An 18 V mower battery has ten 18650 cells, 18.4 mm across and 65 mm long, in two rows of five; one of these parts holds them at each end, so 30,000 are needed a year. The pack stands in a bay that narrows to 42.3 mm width at its roof, with 102.4 mm between the locating ribs at its ends and rounded corners at the roof. Connecting strips 29 mm wide and 0.3 mm thick run along the middle of the cell ends. They are spot-welded after the cells are in place and covered with 0.5 mm film, and the last strip leaves past the end of the pack. On each cell's plus end an insulating ring, 18 mm across and 0.2 mm thick, keeps the strip off the can's rim, which is the minus pole. Four insulated sense wires, 1.1 mm thick, must run from the strips inward between the cells. Neighbouring cells may not touch, and the material around them must not feed a fire.

The bay's width sets the pitch. Two rows at 20 mm, pockets that widen from 18.6 to 18.8 mm at the rim and outer walls of about 1.5 mm make 41.8 mm; five columns make 101.8 mm. That leaves at least 1.1 mm of plastic between cells.

Each pocket encloses 14 mm of the cell. The cells rest on two lips, 1.9 mm thick, one along each long side. Between them a channel 30 mm wide lies open from end to end, so the welding electrodes reach the cells, and strip and film lie within the lips' thickness. The end strip leaves through the channel's open end.

Each holder has four 6.4 mm holes between the cells and passes two of the sense wires. Holes of 3.6 mm core out the thick corners between pockets. An 0.8 mm chamfer clears the bay's rounded roof.

Flame-retardant PC-ABS is injection moulded. All pockets open toward the same rim, so the mould needs no slides.

CAD program (CadQuery, mm):

```python
"""Cell holder, drawn as the lower one; the upper one is turned over. Each cell has a pocket of its own. Between two lips its end lies open, and the strips are welded on from outside."""

import math
import cadquery as cq

SIDES = (-1, 1)  # left, right
CORE_DRAFT = 0.6  # in bores
CELL_PITCH = 20
CELL_POCKET = 18.6
HOLDER, HOLDER_LIP, HOLDER_DEPTH = (101.8, 41.8), 1.9, 14
STRIP_W = 29


def slope(degrees):
    return math.tan(math.radians(degrees))


def oblong(width, length, radius, grow=0.0):
    """A rounded rectangle, moved outward by grow."""
    return cq.Sketch().rect(width + 2 * grow, length + 2 * grow).vertices().fillet(radius + grow)


def cell_places():
    return [((k - 2) * CELL_PITCH, row * CELL_PITCH / 2) for k in range(5) for row in SIDES]


def tap_holes():
    return [((k - 1.5) * CELL_PITCH, 0) for k in range(4)]


rim, r = HOLDER_LIP + HOLDER_DEPTH, HOLDER[1] / 2 - CELL_PITCH / 2

holder = (
    cq.Workplane("XY")
    .placeSketch(
        oblong(*HOLDER, r, -rim * slope(CORE_DRAFT)),
        oblong(*HOLDER, r).moved(cq.Location(cq.Vector(0, 0, rim))),
    )
    .loft(ruled=True)
    .faces("<Z")
    .edges()
    .chamfer(0.8)  # it clears the rounded corners of the bay's roof
)

strip_half = (STRIP_W + 1.2) / 2
strip_top = strip_half - HOLDER_LIP * slope(3)
strip_bay = (
    cq.Workplane("YZ")
    .polyline([(-strip_half, 0), (strip_half, 0), (strip_top, HOLDER_LIP), (-strip_top, HOLDER_LIP)])
    .close()
    .extrude(HOLDER[0] / 2 + 2, both=True)
)

lip_plane = cq.Workplane("XY", origin=(0, 0, HOLDER_LIP))
pockets = lip_plane.pushPoints(cell_places()).circle(CELL_POCKET / 2).extrude(HOLDER_DEPTH, taper=-0.5)
taps = (
    cq.Workplane("XY", origin=(0, 0, HOLDER_LIP))
    .pushPoints(tap_holes())
    .circle(6.4 / 2)
    .extrude(HOLDER_DEPTH, taper=-0.5)
)

small_holes = [(x, way * 17.5) for x, _ in tap_holes() for way in SIDES]
small_holes += [(side * (2 * CELL_PITCH + 7.5), 0) for side in SIDES]
bores = (
    cq.Workplane("XY", origin=(0, 0, rim))
    .pushPoints(small_holes)
    .circle(3.6 / 2)
    .extrude(-HOLDER_DEPTH, taper=0.5)
)

result = holder.cut(strip_bay).cut(pockets).cut(taps).cut(bores)
```
